Pupils click this wheel body onto a robot's driven joining face by hand, in four positions, and it carries a rubber tyre. From the joint's centre, the mating face has four fingers 10.2 mm high and 7.3 wide at radii 27 to 32.2, beside the quarter lines, with matching recesses for the wheel's own; a 2 mm plate with eight magnets, 19.2 mm out along the quarter lines, 4.7 to either side and 3 deep, closes the wheel's back flush with the joint, with eight arms at 22.5 degrees to those lines, 3.3 mm wide from radius 30 to 32.5 and 8 mm wide from there to 41.6, and four 4.8 mm bosses midway between the lines on a 34 mm circle that end 12 mm outboard, for 2.2 mm screws; and the tyre as moulded has a bore of 97.6 mm, is 28 mm wide and has an inner band 24.4 mm wide and 94.6 mm across. The robot's body ends 11 mm inboard of the joint, the wheel may stand out 30 mm, it takes 85 N from the floor and 0.185 N m of drive, and 16,000 are made a year.

The floor load should pass close to the joint, or it levers the wheel off. The rim therefore runs from 9.8 mm inboard to 19.2 outboard. Its middle is only 4.7 mm outside the joint, so 85 N makes 0.4 N m.

ABS is moulded in one shot with hub, fingers and recesses. The eight spokes match the plate's arms. They are 8 mm wide at the back, rise to a ridge outside, and are cored 3.8 mm wide from behind. That leaves walls of about 2 mm, and the arms close the hollows.

The rim is 99 mm across, so it stretches the tyre by 1.4 per cent. It is a channel with 2 mm flanges that hold the tyre's band, and a 1.4 mm rib carries the band's middle. Two slides form the channel. The four screws enter from outside in sunk wells, and short ribs back the magnets.

The model, in CadQuery:

```python
"""Wheel: the joint is z = 0, and the outside looks to -z."""

import math
import cadquery as cq

WALL = 2
DRAFT = 0.6
FIT = 0.1  # play a side between mouldings
SMALL_CLEAR = 2.4
SMALL_BOSS = 4.8
WELL_OUTSIDE = 7.2
BARREL_R = 40
MOUTH_R = 35
CONN_R, CONN_BACK_R, CONN_DEPTH = 32.3, 34.8, 14.3
CONN_CONE = (CONN_BACK_R - CONN_R) / CONN_DEPTH
TAB_H, TAB_W, TAB_INSIDE, TAB_PLAY = 10.2, 7.3, 27, 0.2
TAB_FLANK, TAB_RAKE, RECESS_FLANK = 8, 10, 5  # degrees: a tab's flanks and inner face lean more than its recess, so it fits at the root and a module peels off
CONN_SCREW_R = 17
SOCKET_H = 1
MAGNET_H = 3
MAGNET_X, MAGNET_Y = 19.2, 4.7  # a north and a south pole inward of each tab, so any two connectors attract in all four positions
HUB_BOX_WALL = 1.2
RIM_R, RIM_LIP_R, RIM_BORE_R, RIM_IN, RIM_OUT, RIM_BEVEL, RIM_ROUND = 49.5, 45, 42.5, 9.8, -19.2, 3.4, 5
RIM_MID = (RIM_IN + RIM_OUT) / 2
BEAD_R, RIM_RIB = 48, 1.4  # the rim is a channel under the tyre
DISC_R, DISC_Z, DOME_R, DOME_Z, BAY_Z = 31.3, -15.3, 11, -17.8, -16.8  # the hub's face rises to the dome; within a pair of spokes it rises less
SPOKES, SPOKE_BACK, SPOKE_CREST = 8, -WALL - FIT, -19
SPOKE_ROWS = [(SPOKE_BACK, 4), (-13.5, 3.75), (-16.4, 2.4), (SPOKE_CREST, 0.2)]  # z, half width: a ridge, which runs to a point on the rim's bevel
BEND_AT, BEND_SPREAD = 23.5, 1.7  # the centre of the bend that joins a pair of spokes, and how much wider its flanks spread
SPOKE_CORE_W, SPOKE_CORE_Z, SPOKE_CORE_R = 3.8, -15, 21  # spokes are cored from behind, and the magnet plate's arms close them
HUB_RING_R, HUB_RING_W, HUB_RING_DEPTH = 9.4, 1, 0.4
WHEEL_WELL_D, WHEEL_HEAD_Z, WHEEL_SEAT_Z = 5, -14.8, -12
BACKING_L = 5
BACKING_T = 1.2
ARM_R = RIM_BORE_R - 0.9  # the arms leave room for the gate's stub
FAR = 60  # reach of cuts that run right through


def turned(points):
    """A solid of revolution about z from (r, z) points; a third number rounds that corner."""
    corners = [corner[:2] for corner in points]
    profile = cq.Sketch().polygon(corners + corners[:1])
    for r, z, radius in (corner for corner in points if len(corner) > 2):
        profile = profile.reset().vertices(cq.selectors.NearestToPointSelector((r, z, 0))).fillet(radius)
    return cq.Workplane("XZ").placeSketch(profile.reset()).revolve(360, (0, 0, 0), (0, 1, 0))


def post(d, tip, root, draft=DRAFT):
    """A round boss along z, d across at its tip and wider towards its root; also the pin that cores a hole."""
    return turned([(0, tip), (d / 2, tip), (d / 2 + abs(root - tip) * math.tan(math.radians(draft)), root), (0, root)])


def wedge(first, second):
    """A block between two rectangles (x0, x1, y0, y1, z)."""
    sections = [
        cq.Wire.makePolygon([cq.Vector(x0, y0, z), cq.Vector(x1, y0, z), cq.Vector(x1, y1, z), cq.Vector(x0, y1, z)], close=True)
        for x0, x1, y0, y1, z in (first, second)
    ]
    return cq.Workplane(obj=cq.Solid.makeLoft(sections, True))


def rib(x0, x1, y0, y1, tip, root, draft=DRAFT):
    """A rib along z with these sides at its tip, and draft towards its root."""
    grow = abs(root - tip) * math.tan(math.radians(draft))
    (x0, x1), (y0, y1) = sorted((x0, x1)), sorted((y0, y1))
    return wedge((x0, x1, y0, y1, tip), (x0 - grow, x1 + grow, y0 - grow, y1 + grow, root))


def four(shape, start=0):
    return shape.newObject([shape.rotate((0, 0, 0), (0, 0, 1), start + 90 * k).val() for k in range(4)])


def at_screws(shape):
    return four(shape.translate((CONN_SCREW_R, 0, 0)), 45)


def at_magnets(shape):
    return four(shape.translate((MAGNET_X, -MAGNET_Y, 0))).add(four(shape.translate((MAGNET_X, MAGNET_Y, 0))))


def tab():
    root_r = CONN_R - FIT
    flank, rake = (TAB_H * math.tan(math.radians(angle)) for angle in (TAB_FLANK, TAB_RAKE))
    side = (
        cq.Workplane("XZ")
        .polyline([(TAB_INSIDE, 0), (MOUTH_R, 0), (MOUTH_R, TAB_H), (TAB_INSIDE + rake, TAB_H)])
        .close()
        .extrude(FAR, both=True)
    )
    return (
        cq.Workplane("YZ", origin=(TAB_INSIDE, 0, 0))
        .polyline([(-FIT - TAB_W, 0), (-FIT, 0), (-FIT - flank, TAB_H), (flank - FIT - TAB_W, TAB_H)])
        .close()
        .extrude(MOUTH_R - TAB_INSIDE)
        .intersect(side)
        .intersect(turned([(0, 0), (root_r, 0), (root_r - TAB_H * CONN_CONE, TAB_H), (0, TAB_H)]))
    )


def recess(grow=0):
    """The room for a mating tab; grown, the box round it."""
    inside, outside, depth = TAB_INSIDE - TAB_PLAY - grow, FIT + TAB_W + TAB_PLAY + grow, TAB_H + TAB_PLAY + grow
    flank, rake = (depth * math.tan(math.radians(angle)) for angle in (RECESS_FLANK, DRAFT))
    return wedge((inside, BARREL_R, -FIT - grow, outside, 0), (inside + rake, BARREL_R, flank - FIT - grow, outside - flank, -depth))


def spoke_pair(way):
    """Two spokes and their bend, about +x: all within their outer flanks (-1), or the bay between them (1)."""
    angle = math.pi / SPOKES
    pair = cq.Workplane()
    for rows in (SPOKE_ROWS[:2], SPOKE_ROWS[1:]):
        sections = []
        for z, half in rows:
            centre = BEND_AT + way * half * BEND_SPREAD
            r = centre * math.sin(angle) - way * half
            x, y = centre - r * math.sin(angle), r * math.cos(angle)
            far = (RIM_R, y + (RIM_R - x) * math.tan(angle))
            sections.append(
                cq.Workplane(origin=(0, 0, z))
                .moveTo(x, y)
                .threePointArc((centre - r, 0), (x, -y))
                .lineTo(far[0], -far[1])
                .lineTo(*far)
                .close()
                .val()
            )
        pair = pair.union(cq.Solid.makeLoft(sections))
    return pair


def wheel_hub(face=BAY_Z):
    return turned([(0, 0), (CONN_R, 0), (CONN_R, SPOKE_BACK), (DISC_R, DISC_Z), (DOME_R, face), (0, face)])


def rim_profile(inset=0):
    """(r, z) along the bore of the rim, from the inner side to the outer; inset, along the floor of its channel."""
    lip, bore, knee, blend = RIM_LIP_R + inset * 0.45, RIM_BORE_R + inset, RIM_BEVEL + inset * 0.4, RIM_ROUND - inset
    edge = (inset / 2,) if inset else ()
    return [(lip, RIM_IN - inset, *edge), (bore, RIM_IN - knee, blend), (bore - 0.3, SPOKE_BACK), (bore, RIM_OUT + knee, blend), (lip, RIM_OUT + inset, *edge)]


def hub_boxes(grow=0):
    """The blocks inside a wheel's hub that hold its recesses and carry its tabs."""
    wall = HUB_BOX_WALL + grow
    return four(rib(TAB_INSIDE - TAB_PLAY - wall, MOUTH_R, -FIT - wall, FIT + TAB_W + TAB_PLAY + wall, 0, DISC_Z)).add(
        four(rib(TAB_INSIDE - grow, MOUTH_R, -FIT - TAB_W - grow, 0, 0, DISC_Z))
    )


def make_wheel():
    spoke_core = wedge(
        (SPOKE_CORE_R + 1, ARM_R - 0.6, -SPOKE_CORE_W / 2, SPOKE_CORE_W / 2, 0),
        (SPOKE_CORE_R + 2, ARM_R - 0.9, 0.7 - SPOKE_CORE_W / 2, SPOKE_CORE_W / 2 - 0.7, SPOKE_CORE_Z),
    )
    room = (
        turned([(0, 0), (CONN_R - WALL, 0), (DISC_R - WALL, DISC_Z + WALL, WALL / 2), (SPOKE_CORE_R - 1, (DISC_Z + BAY_Z) / 2 + WALL), (DOME_R, DOME_Z + WALL), (0, DOME_Z + WALL)])
        .cut(hub_boxes().add(at_screws(post(WELL_OUTSIDE, WHEEL_SEAT_Z + SOCKET_H, DOME_Z))))
        .cut(at_magnets(rib(-BACKING_L / 2, BACKING_L / 2, -BACKING_T / 2, BACKING_T / 2, -MAGNET_H - FIT, DOME_Z)))
        .union(four(spoke_core, 180 / SPOKES).add(four(spoke_core, 540 / SPOKES)))
    )
    channel = rim_profile(WALL)
    floor = channel[2][0] + 0.05
    ribs = [(floor, RIM_MID + RIM_RIB / 2 + 0.2), (BEAD_R, RIM_MID + RIM_RIB / 2), (BEAD_R, RIM_MID - RIM_RIB / 2), (floor, RIM_MID - RIM_RIB / 2 - 0.2)]
    rim = turned([(RIM_R, RIM_IN), *rim_profile(), (RIM_R, RIM_OUT), (RIM_R, channel[-1][1] - 0.1), *channel[:2:-1], *ribs[::-1], *channel[1::-1], (RIM_R, channel[0][1] + 0.1)])
    hub_ring = cq.Workplane(origin=(0, 0, DOME_Z)).circle(HUB_RING_R).circle(HUB_RING_R - HUB_RING_W).extrude(HUB_RING_DEPTH)
    return (
        wheel_hub(DOME_Z)
        .union(four(spoke_pair(-1)))
        .cut(four(spoke_pair(1)))
        .cut(turned([(FAR, 0), *rim_profile(WALL / 2)[2:], (FAR, RIM_OUT + WALL / 2)]))
        .intersect(cq.Workplane().circle(RIM_R - 1).extrude(FAR / 2, both=True))
        .union(four(tab()).add(wheel_hub()))
        .union(rim)
        .cut(four(recess()).add(room))
        .cut(at_screws(post(SMALL_BOSS + 2 * FIT, WHEEL_SEAT_Z, WHEEL_SEAT_Z + SOCKET_H)))
        .copyWorkplane(cq.Workplane("YX", origin=(0, 0, DOME_Z)))
        .polarArray(CONN_SCREW_R, 45, 360, 4)
        .cboreHole(SMALL_CLEAR, WHEEL_WELL_D, WHEEL_HEAD_Z - DOME_Z, WHEEL_SEAT_Z - DOME_Z)
        .cut(hub_ring)
    )


result = make_wheel()
```
